- One of two flat faces of a hollow bar that ties the left and right sides of a robot's base together across an open mouth.
- Datum: floor z = 0, machine's middle x = 0.
- Above: a steel deck, underside at z = 279, with the mouth's edges at x = ±165.
- Beside: skirt sheets that start at x = ±205.
- Between the two faces: 2 mm strips, 36 wide, that follow their inner and outer edges.
- A mast foot, 172 wide, passes over the bar with its underside at z = 110, or down to 103 when the mast leans 2°.
- Keep at least 50 mm off the floor.
- Load: one front leg may push up with 2,000 N while the other bears nothing.
- Wet, dirty building sites; hands reach the edges.
- 400 a year.

The tie has to dip under the passing foot and come up again to the deck, so the face is a U. I laser it in one piece from 2 mm S235, which welds to the deck and the strips, and in front to the skirt.

The U is 40 mm wide, and barely more at its corners. Its uprights fill the room from x = 165 to 205, and its bar lies from z = 60 to 100, which leaves 10 mm under the upright mast's foot and 3 mm when it leans.

With the strips it forms a 40 × 40 × 2 box. If that box alone took the uneven leg load, its corners would see 2,000 × 185 = 370,000 N mm. Over a section modulus of 3,670 mm³ that is about 101 MPa, well under the steel's 235.

The outer corners have a radius of 48 and the inner ones 12, so the strips can be rolled and folded round them. All edges are broken 0.2 mm for the hands.

The part in build123d (millimetres):

```python
"""Cross bar cheek."""

import math
from build123d import *

RIGHT = (1, 0, 0)
REAR = (0, 1, 0)
UP = (0, 0, 1)
DEBURR = 0.2  # the cut edges round both faces are broken by hand, and drawn so
DECK_Z = 284
DECK_T = 5
DECK_UNDER = DECK_Z - DECK_T
MOUTH_X = 165
BAR_W, BAR_Z, BAR_T, BAR_R = 40, 60, 2, (12, 46)  # front cross bar


def outline(points, plane=Plane.XY):
    """A face through (u, v) or (u, v, corner radius)."""
    face = Face(Wire.make_polygon([(p[0], p[1], 0) for p in points]))
    for u, v, r in (p for p in points if len(p) > 2):
        face = face.fillet_2d(r, [min(face.vertices(), key=lambda c: math.dist((c.X, c.Y), (u, v)))])
    return face.moved(plane.location)


def both_sides(half):
    """An outline that is symmetric about u = 0, from its right half."""
    return [*half, *((-p[0], *p[1:]) for p in reversed(half))]


def pad(points, axis, span, mode=Mode.ADD):
    """Extrudes an outline along an axis from span[0] to span[1]. Its points are (x, y) along Z, (y, z) along X and (x, z) along Y."""
    plane, way = {"Z": (Plane.XY.offset(span[0]), UP), "X": (Plane.YZ.offset(span[0]), RIGHT), "Y": (Plane.XZ.offset(-span[0]), REAR)}[axis]
    extrude(outline(points, plane), span[1] - span[0], dir=way, mode=mode)


def deburred(blank, axis, *levels):
    """A blank with the cut rims of its faces at these levels along an axis broken."""
    with BuildPart() as piece:
        add(blank)
        faces = [face for level in levels for face in piece.faces().filter_by(axis).filter_by_position(axis, level - 0.01, level + 0.01)]
        cut = {edge for wall in piece.faces() if abs(wall.normal_at().dot(axis.direction)) < 0.01 for edge in wall.edges()}
        chamfer([edge for face in faces for wire in face.wires() if len(wire.edges()) > 2 for edge in wire.edges() if edge in cut], DEBURR)
    return piece.part


def cheek_blank():
    with BuildPart() as cheek:
        pad(both_sides([(MOUTH_X + BAR_W, BAR_Z, BAR_R[1] + BAR_T), (MOUTH_X + BAR_W, DECK_UNDER), (MOUTH_X, DECK_UNDER), (MOUTH_X, BAR_Z + BAR_W, BAR_R[0])]), "Y", (0, BAR_T))
    return cheek.part


result = deburred(cheek_blank(), Axis.Y, 0, BAR_T)
```
